A tracked robot's hull has two upright side plates, joined by members that also carry its sheet panels. Design that member; one design serves seven places in each hull.

- The side plates' inner faces are 364 mm apart. Each plate is 3 mm thick and takes one M5 screw from outside, on the member's axis.
- A panel, 2 or 3 mm thick, lies against the member, 5 mm from that axis. Three M4 screws come through it at right angles, at the middle and 150 mm to either side.
- A blow on the hull's side can press 1 kN along the member.
- The hull is dry inside, with some dust.
- 14 are needed a year.

The member is a plain strut with threads, so I saw it from 6061-T6 square bar and only drill and tap it.

The panel lies 5 mm from the screw axis, which makes the bar 10 mm square. It is 364 mm long and sets the distance between the side plates. As a pin-ended strut it buckles at π² x 69,000 x 833 / 364² = 4.3 kN, four times the blow.

Each end has an M5 thread 10 mm deep, with 2.5 mm of metal around it. The three M4 holes go right through, so the bar has no top or bottom and can't be fitted upside down. They lie 32 mm from the ends, well clear of the end threads. A 10 mm long M4 screw has at least 7 mm of thread in the bar.

CAD program (CadQuery, mm):

```python
"""Cross bar."""

import cadquery as cq

PITCH = {2: 0.4, 2.5: 0.45, 3: 0.5, 4: 0.7, 5: 0.8, 6: 1, 8: 1.25}
HULL_Y = 185
SIDE_T = 3
INNER_Y = HULL_Y - SIDE_T
BAR, BAR_HOLES = 10, (-150, 0, 150)


def tapped(wp, d, depth):
    """A blind tapped hole at each of the current places."""
    return wp.cboreHole(d - PITCH[d], d, depth, depth + 3 * PITCH[d])


length = 2 * INNER_Y
holes = BAR_HOLES
size = BAR

bar = cq.Workplane("XY").box(size, length, size)
for end in ("<Y", ">Y"):
    bar = tapped(bar.faces(end).workplane(origin=(0, 0, 0)), 5, 10)
bar = (
    bar.faces(">Z")
    .workplane(origin=(0, 0, 0))
    .pushPoints([(0, y) for y in holes])
    .hole(4)
)

result = bar
```
